- Joins an air cylinder's rod to a sliding crosshead that runs on its own rail.
- The rod ends in an M10 x 1.25 thread, 16 mm long, beyond a 12 mm shoulder.
- The aluminium crosshead has an upright wall 6.8 mm thick, with a slot 13.5 mm wide that is open at the top. The slot's floor lies 6.75 mm below the rod's axis.
- Beyond the wall, the crosshead's foot lies 9.5 mm below that axis.
- Rod and rail are never quite in line: allow 0.5 mm each way across, and little play along the rod.
- Force: 626 N pushing and 538 N pulling at 7 bar with seal friction, reversing with each stroke of up to 42 mm.
- It has to be tightened on the rod in place.
- 5 per year.

If the rod were bolted rigidly to the crosshead, any misalignment would load its seal and the rail. So the coupling is a spool that floats in the slot: the neck is 12.5 mm across and 7 mm long, which gives 0.5 mm each way and 0.2 mm along the rod.

The two flanges are 18 mm in diameter, overlap the wall by 2.25 mm on each side, and clear the crosshead's foot by 0.5 mm, the same as the float. The neck's wall round the M10 thread is 1.25 mm; the pull of 538 N on its 44 mm² is 12 MPa.

The whole is 16 mm long, so the rod's thread ends flush. The flange at the rod is 6.5 mm thick, because it holds a 3 mm hole, 2.5 mm deep, for a hook spanner. The far one needs only 2.5 mm. The coupling is tightened with medium threadlocker on the thread: the force reverses with each stroke, and the round neck can turn in the slot, so nothing else would keep it from unscrewing.

It is turned from 303 stainless, which slides on the aluminium wall without the galling of aluminium on aluminium. The spanner hole is drilled in a jig.

CAD program (build123d, mm):

```python
"""Rod coupling. It is screwed against the rod's shoulder, at z = 0, with a hook spanner."""

from build123d import *

ROD_D = 10
ROD_SHOULDER = 24
ROD_TIP = 40
COUPLING_D, COUPLING_NECK, COUPLING_HEAD, COUPLING_GAP, COUPLING_HOLE = 18, 12.5, 6.5, 7, (3, 2.5)
DOWN_FROM = (Align.CENTER, Align.CENTER, Align.MAX)
UP_FROM = (Align.CENTER, Align.CENTER, Align.MIN)
CUT = Mode.SUBTRACT


def hole(d, depth, lead=0.0):
    """A hole down from each location, with a lead-in at its mouth."""
    Cylinder(d / 2, depth, align=DOWN_FROM, mode=CUT)
    if lead:
        Cone(d / 2, d / 2 + lead, lead, align=DOWN_FROM, mode=CUT)


def facing(at, normal):
    return Plane(at, z_dir=normal).location


def make_ring(outside, bore, length):
    with BuildPart() as ring:
        Cylinder(outside / 2, length, align=UP_FROM)
        Cylinder(bore / 2, length, align=UP_FROM, mode=CUT)
    return ring.part


COUPLING_L = ROD_TIP - ROD_SHOULDER

with BuildPart() as coupling:
    Cylinder(COUPLING_D / 2, COUPLING_L, align=UP_FROM)
    with Locations((0, 0, COUPLING_HEAD)):
        add(make_ring(2 * COUPLING_D, COUPLING_NECK, COUPLING_GAP), mode=CUT)
    with Locations((0, 0, COUPLING_L)):
        hole(ROD_D, COUPLING_L)
    with Locations(facing((COUPLING_D / 2, 0, COUPLING_HEAD / 2), (1, 0, 0))):
        hole(*COUPLING_HOLE)

result = coupling.part
```
